- Upper half of a slide-in battery pack; it also locks the pack into a toy aircraft.
- Datum: ground z = 0, y to the tail, x = 0 on the centre line.
- Lower half: ABS, joined for good at z 21, with four 1.6 mm holes, 3 mm deep, at x ±9.3, y −18.5 and x ±7, y 38.5.
- Inside: a pouch cell up to z 24.7 that may swell slightly.
- Held between the halves: a battery plug, 7.4 mm wide, 4 mm long and 5 mm high, from y −22 back, centred on x 0 and z 21.5. Its nose, 5.4 x 3 mm, passes forward through the front wall, and two 1.6 mm leads leave its back at x ±1.
- Beside: guide walls at x ±13.95.
- Above: guide lips at z 26.85 outside x ±11, joined across ahead of y −19.5 and from y −0.3 to 2.3. A circuit board at z 29.6 reaches back to y 19, with x ±6.3 free of parts beneath it behind y 2.3.
- Two lugs under the roof, from x ±3.9 to ±6.8, have their lower edge at z 33.2 and front face at y 29.15, from where it leans 25° forward as it rises. A 7.7 mm wide roof notch between them gives access from y 27 to the roof's edge at y 31.5.
- Behind: the roof ends at y 34.3, and within x ±10 at y 31.5. From there the pack is the aircraft's tail and carries on its outer shape.
- The pack leaves rearward. It must hold against 90 N and free with under 8 N from a thumb.
- 50,000 a year.

The lock is a springy arm moulded on the closed lid, so pressing it opens no way to the cell. It starts at y 10.6, runs flat at z 29.2 under the board, then climbs to two barbs that catch on the front faces of the lugs.

The arm is 11.4 mm wide and 1.45 mm thick. In ABS it needs at most about 5.5 N to sink the 1.1 mm that frees it. A heel lands on the lid after 1.65 mm, which limits the strain to about 1.5 %. At 90 N its root sees about 45 MPa, near the yield of ABS, so the pull must be tested. A thumb pad stands up through the notch.

The lid is 1 mm thick, with 0.35 mm more inside under the arm's foot. The cell keeps at least 0.5 mm to swell.

It is injection moulded, with two slides that meet under the arm. A ridge 0.5 mm wide and 0.25 mm high along the rim melts in ultrasonic welding. Pins line up the halves.

The part in build123d (millimetres):

```python
"""Battery lid. The latch stands on a closed wall, so that nothing reaches the cell"""

import math
from functools import cache
from build123d import *

SEAM = 21  # the pack's halves meet here
WALL = 1
RIB = 0.9  # the least that fills
DRAFT = 0.6
GAP = 0.1
ROOF_ROWS = [
    (-45, 12.9, [(0, 27.6), (4.4, 27.3), (8.2, 26.4), (10.9, 25.1), (12.4, 23.3)]),
    (-35, 16.4, [(0, 34.2), (5, 33.6), (9.2, 32), (12.8, 29.6), (15.4, 25.9)]),
    (-25, 18.4, [(0, 39.5), (5.3, 38.6), (9.2, 36.4), (13.2, 33.1), (16.9, 28.2)]),
    (-15, 19.5, [(0, 43.8), (5.5, 42.9), (9.1, 40), (12.7, 35.2), (17.4, 29.6)]),
    (-5, 19.8, [(0, 45.8), (5.7, 44.9), (9.4, 41.8), (12.5, 36), (17.6, 30.1)]),
    (5, 19.8, [(0, 44.9), (5.6, 44), (9.3, 41), (12.7, 35.7), (17.6, 29.9)]),
    (15, 19.2, [(0, 41.9), (5.4, 41), (9.1, 38.7), (12.8, 34.6), (17.2, 29.3)]),
    (25, 17.9, [(0, 37.8), (5.2, 37.2), (9.1, 35.7), (12.8, 32.9), (16.4, 28)]),
    (35, 16.2, [(0, 34.2), (5, 33.8), (9, 32.7), (12.6, 30.7), (15.2, 26.5)]),
    (45, 13.9, [(0, 31), (4.5, 30.7), (8.1, 29.9), (11.1, 28.3), (13.2, 25.1)]),
    (55, 11.3, [(0, 28), (3.8, 27.8), (6.7, 27.2), (9.1, 26), (10.7, 23.8)])]
KEEL_Z = (10.9, 10.4, 10.1, 10, 10, 10, 10.2, 10.8, 12, 13.8, 16)  # under each row
BELLY_FORM = [(0, 1), (0.33, 0.99), (0.62, 0.94), (0.84, 0.77), (0.96, 0.42)]  # shares of half width and depth
BONNET_ROWS = [(-48, 22.8), (-42, 27.3), (-36, 30.8), (-30, 33.5), (-24, 35.5), (-18, 36.9), (-12, 38), (-6, 38.9), (0, 39.5)]
BONNET_R = 45
STEP_AT, STEP_LEAN = (0, -9, 37.7), 13
NOSE_Y, TAIL_Y = -44.4, 45.6
NOSE_EDGE_R, STEP_EDGE_R = 1.2, 0.5
THUMB_HALF = 3.5
TAIL_SEAM_Y = 34.5
TAIL_STEP_Y = 31.6
TAIL_STEP_HALF = 10
TAIL_EDGE_R = 2.4
PACK_HALF, PACK_FRONT_Y, PACK_Z, PACK_WALL, PACK_EDGE_R, PACK_CORNER_R = 13.7, -23, (16.2, 26.6), 1, 1.7, 2
PACK_PEGS = [(side * x, y) for side in (-1, 1) for x, y in ((9.3, -18.5), (7, 38.5))]
WELD_RIDGE = (0.5, 0.25)
WELD_RUNS = [((3.5, -22.5), (11.5, -22.5)), ((13.25, -20.5), (13.25, 34.5)), ((15.6, 35.5), (14.1, 42.3)), ((12.4, 44.15), (7.7, 44.75)), ((7, 44.8), (0.4, 45.1))]
LATCH_HALF, LATCH_ARM = 5.7, [(10.6, 26.3), (11.2, 28.5), (12, 29.2), (19.4, 29.2), (28, 34.35), (28.5, 34.35), (29.5, 32.2), (27.5, 32.2), (19.8, 27.75), (13.5, 27.75), (13.1, 27.35), (13.1, 26.3)]
THUMB_PAD = [(27.5, 32.2), (30.55, 32.2), (30.45, 37.3), (30.05, 37.7), (27.9, 37.3), (27.6, 37)]  # (y, z); it stands up to 2 over the roof, so that a thumb reaches it
LATCH_STOP = [(28.2, 28.4), (29.4, 28.5), (30.3, 32.4), (27.5, 32.4)]
LID_PAD_Y, LID_PAD, LID_CROWN = (6, 18), 0.35, 0.15  # the lid is thicker round the latch's foot, and crowned for draft under its arm
PLUG = (7.4, 4, 5)
PLUG_NOSE = (5.4, 6, 3)
PLUG_KEY = 0.9
PLUG_Z = 21.5
PIN_PITCH = 2


def slope(angle):
    return math.tan(math.radians(angle))


def turned(profile):
    """A solid of revolution about z from points (r, z)."""
    with BuildPart() as solid:
        with BuildSketch(Plane.XZ):
            Polygon(*profile, align=None)
        revolve()
    return solid.part


def post(r, tip, root, draft=DRAFT):
    """A round boss or pin of radius r at its tip, with draft toward its root."""
    return turned([(0, tip), (r, tip), (r + abs(root - tip) * slope(draft), root), (0, root)])


def rib(x, y, tip, root, corner=0):
    """A rib over the ranges x and y at its tip, with draft toward its root."""
    grow = 2 * abs(root - tip) * slope(DRAFT)
    with BuildPart() as solid:
        with BuildSketch(Plane((sum(x) / 2, sum(y) / 2, root), x_dir=(1, 0, 0), z_dir=(0, 0, tip - root))):
            Rectangle(abs(x[1] - x[0]) + grow, abs(y[1] - y[0]) + grow)
        extrude(amount=abs(root - tip), taper=DRAFT)
        if corner:
            fillet(solid.edges().group_by(Axis.Z)[1], corner)
    return solid.part


def slab(x, y, z):
    """A plain box over three ranges."""
    return Solid.make_box(*(abs(b - a) for a, b in (x, y, z)), Plane((min(x), min(y), min(z))))


def prism(sketch, z):
    """A sketch stood up over the range z."""
    with BuildPart() as solid:
        with BuildSketch(Plane.XY.offset(z[0])):
            add(sketch)
        extrude(amount=z[1] - z[0])
    return solid.part


def about(middle, width):
    return middle - width / 2, middle + width / 2


def arch(points, half, way):
    """A symmetric curve from rim to rim through points that run from the crown outward; way is 1 above the seam, -1 below."""
    side = [*points, (half, SEAM)]
    chain = [Vector(-x, 0, z) for x, z in side[:0:-1]] + [Vector(x, 0, z) for x, z in side]
    return Edge.make_spline(chain, [Vector(slope(3), 0, way), Vector(slope(3), 0, -way)], scale=False)


def formed(form, half, crown, way):
    return arch([(half * u, SEAM + (crown - SEAM) * v) for u, v in form], half, way)


def sections(stations, inset, way, count):
    """Points on each (y, arch), moved in by inset; a room runs a little past the seam."""
    outer = [[curve @ (k / count) + Vector(0, y, 0) for k in range(count + 1)] for y, curve in stations]
    grid = []
    for i, (_, curve) in enumerate(stations):
        before, after, row = outer[max(i - 1, 0)], outer[min(i + 1, len(outer) - 1)], []
        for k, point in enumerate(outer[i]):
            along, run = curve % (k / count), after[k] - before[k]
            inward = Vector(along.Z, 0, -along.X) * way
            point += inward * inset * math.hypot(1, run.dot(inward) / run.Y)
            row.append(point if 0 < k < count else Vector(point.X, point.Y, SEAM - way * 0.4 * bool(inset)))
        grid.append(row)
    return grid


def skinned(*grids):
    """A solid, flat at the seam, under a run of lofts through rows of points; each loft starts where the last one ends."""
    lofts = [[Edge.make_spline(list(row), parameters=list(range(len(row)))) for row in grid] for grid in grids]
    sides = [face for curves in lofts for face in Shell.make_loft([Wire([curve]) for curve in curves]).faces()]
    ends = lofts[0][0], lofts[-1][-1]
    chords = [Edge.make_line(end @ 0, end @ 1) for end in ends]
    rim = [edge for face in sides for edge in face.edges() if abs((edge @ 0.5).Z - (edge @ 0).Z) < 1e-4 and abs((edge @ 0).Z - (ends[0] @ 0).Z) < 1e-4]
    solid = Solid(Shell([*sides, Face(Wire(rim + chords)), *(Face(Wire([end, chord])) for end, chord in zip(ends, chords))]))
    return solid.fix() if solid.volume > 0 else Solid(Shell(solid.shell().wrapped.Complemented()))


def step_plane(behind=0):
    """The face of a step in the aircraft's roof."""
    return Plane(STEP_AT, x_dir=(1, 0, 0), z_dir=(0, -1, slope(STEP_LEAN))).offset(-behind)


def bonnet_cut(inset):
    """What is taken off the hull ahead of the roof step."""
    with BuildPart() as cut:
        for k, (y, crown) in enumerate(BONNET_ROWS):
            a, b = BONNET_ROWS[max(k - 1, 0)], BONNET_ROWS[min(k + 1, len(BONNET_ROWS) - 1)]
            top = crown - inset * math.hypot(1, (b[1] - a[1]) / (b[0] - a[0]))
            edge = top - BONNET_R + math.sqrt(BONNET_R**2 - 22**2)
            with BuildSketch(Plane.XZ.offset(-y)):
                with BuildLine():
                    ThreePointArc((-22, edge), (0, top), (22, edge))
                    Polyline((22, edge), (22, 55), (-22, 55), (-22, edge))
                make_face()
        loft()
        split(bisect_by=step_plane(2 * inset), keep=Keep.TOP)
    return cut.part


def end_faces(inset, way):
    """Nose and tail: convex in plan, and leaning in from the seam."""
    with BuildPart() as limits:
        for rise in (-1, 30):
            nose, tail = NOSE_Y + inset + rise * (0.05 if way > 0 else 0.17), TAIL_Y - inset - rise * 0.1
            with BuildSketch(Plane.XY.offset(SEAM + way * rise)):
                with BuildLine():
                    front = ThreePointArc((-25, nose + 2), (0, nose), (25, nose + 2))
                    back = ThreePointArc((-25, tail - 4), (0, tail), (25, tail - 4))
                    Line(front @ 0, back @ 0)
                    Line(front @ 1, back @ 1)
                make_face()
        loft(ruled=True)
    return limits.part


@cache
def hull(way, inset=0):
    if way > 0:
        return skinned(sections([(y, arch(points, half, 1)) for y, half, points in ROOF_ROWS], inset, 1, 26))
    return skinned(sections([(y, formed(BELLY_FORM, half, keel, -1)) for (y, half, _), keel in zip(ROOF_ROWS, KEEL_Z)], inset, -1, 20))


@cache
def fuselage(way, inset=0):
    """The body above (1) or below (-1) the seam; with inset, the room inside it."""
    with BuildPart() as body:
        add(hull(way, inset))
        if way > 0:
            add(bonnet_cut(inset), mode=Mode.SUBTRACT)
        add(end_faces(inset, way), mode=Mode.INTERSECT)
        if not inset:
            fillet(body.faces().sort_by(Axis.Y)[0].edges().filter_by(lambda edge: abs(edge.center().Z - SEAM) > GAP), NOSE_EDGE_R)
        if not inset and way > 0:
            fillet(body.faces().filter_by(step_plane())[0].edges().sort_by(Axis.Z)[-1], STEP_EDGE_R)
    return body.part


def along_nose(sketch, y):
    """A sketch of (x, z) drawn out over the range y."""
    return Plane.XZ.location * prism(sketch, (-y[1], -y[0]))


def behind_seam(way, margin=0):
    """All that lies behind the tail seam, which is stepped on the roof; it leans back a little for draft."""
    with BuildPart() as space:
        for z in (SEAM - way, SEAM + way * 17):
            shift = margin + abs(z - SEAM + way) * slope(DRAFT)
            with BuildSketch(Plane.XY.offset(z)):
                half = [(25, 60), (25, TAIL_SEAM_Y + shift), (TAIL_STEP_HALF - shift, TAIL_SEAM_Y + shift), (TAIL_STEP_HALF - shift, TAIL_STEP_Y + shift)][:4 if way > 0 else 2]
                Polygon(*half[::-1], *[(-x, y) for x, y in half], align=None)
        loft(ruled=True)
    return space.part


def tail(way, inset=0):
    """The end of the fuselage behind the seam, which belongs to the battery pack."""
    with BuildPart() as end:
        add(fuselage(way, inset))
        add(behind_seam(way, inset), mode=Mode.INTERSECT)
        rear = end.faces().sort_by(Axis.Y)[-1]
        fillet(rear.edges().sort_by(Axis.Z)[-1 if way > 0 else 0], TAIL_EDGE_R - inset)
    return end.part


def cell_box(way, inset=0):
    """Half of the box that slides into the fuselage; its round front corners lead it in."""
    tip, seam = PACK_Z[way > 0] - way * inset, SEAM - way * 0.4 * bool(inset)
    with BuildPart() as box:
        add(rib(about(0, 2 * (PACK_HALF - inset)), (PACK_FRONT_Y + 0.06 + inset, TAIL_SEAM_Y + 1.4 + inset / 2), tip, seam))
        fillet(box.edges().group_by(Axis.Z)[1].sort_by(Axis.Y)[:2], PACK_CORNER_R - inset)
        fillet(box.faces().sort_by(Axis.Z)[-1 if way > 0 else 0].edges().sort_by(Axis.Y)[:-1], PACK_EDGE_R - inset)
    return box.part


def plug_outline(grow=0):
    """The plug's nose as (x, z); its two cut corners let it into the socket one way only."""
    with BuildSketch() as outline:
        Rectangle(PLUG_NOSE[0] + 2 * grow, PLUG_NOSE[2] + 2 * grow)
        chamfer(outline.vertices().group_by(Axis.Y)[-1], PLUG_KEY + grow / 2)
    return outline.sketch


def plug_notch():
    return Pos(0, 0, PLUG_Z) * along_nose(plug_outline(0.04), about(PACK_FRONT_Y, 2.6))


def pack_half(way):
    """Tail and cell box, hollow, with the seat for the plug and four peg bosses."""
    inside, plug_back = PACK_Z[way > 0] - way * PACK_WALL / 2, PACK_FRONT_Y + WALL + PLUG[1] + GAP
    with BuildPart() as half:
        add([tail(way), cell_box(way)])
        add([tail(way, PACK_WALL + 0.05), cell_box(way, PACK_WALL)], mode=Mode.SUBTRACT)
        for side in (-1, 1):
            add(rib((side * (PIN_PITCH + 0.2), side * 6), (plug_back, plug_back + RIB), SEAM, inside))
            add(rib(about(side * (PLUG[0] / 2 - RIB), RIB), (PACK_FRONT_Y + PACK_WALL - GAP, plug_back + RIB / 2), PLUG_Z + way * (PLUG[2] / 2 + 0.02), inside))
        with BuildPart():
            add([Pos(x, y) * post(1 if way > 0 else 1.7, SEAM, SEAM + way * 14 if y > TAIL_SEAM_Y else inside) for x, y in PACK_PEGS])
            add(hull(way, PACK_WALL / 2), mode=Mode.INTERSECT)
        add(plug_notch(), mode=Mode.SUBTRACT)
    return half.part


def weld_ridges():
    """The energy director as moulded. It is drawn into the case's rim, where it melts"""
    base, height = WELD_RIDGE
    with BuildPart() as ridges:
        for start, end in ([Vector(side * x, y, SEAM) for x, y in run] for run in WELD_RUNS for side in (-1, 1)):
            with BuildSketch(Plane(start, x_dir=Vector(0, 0, 1).cross(end - start), z_dir=end - start)):
                Polygon((-base / 2, 0), (0, -height), (base / 2, 0), align=None)
            extrude(amount=(end - start).length)
    return ridges.solids()


top, flat = PACK_Z[1], PACK_HALF - PACK_EDGE_R - GAP
with BuildPart() as lid:
    add([pack_half(1), *weld_ridges()])
    add([Pos(x, y) * turned([(0, SEAM - 2), (0.5, SEAM - 2), (0.7, SEAM - 1.7), (0.72, SEAM), (0, SEAM)]) for x, y in PACK_PEGS])
    add(slab(about(0, 2 * PACK_HALF - PACK_WALL - 0.4), LID_PAD_Y, (top - PACK_WALL - LID_PAD, top - PACK_WALL + GAP)))
    with BuildSketch(Plane.XZ.offset(-LID_PAD_Y[0])):
        Polygon((-flat, top - GAP), (flat, top - GAP), (flat, top), (0, top + LID_CROWN), (-flat, top), align=None)
    extrude(amount=LID_PAD_Y[0] - TAIL_STEP_Y - 0.5)
    for profile, half in ((LATCH_ARM[::-1], LATCH_HALF), (THUMB_PAD, THUMB_HALF), (LATCH_STOP, WALL / 2)):
        with BuildSketch(Plane.YZ):
            Polygon(*profile, align=None)
        extrude(amount=half, both=True, taper=DRAFT)

result = lid.part
```
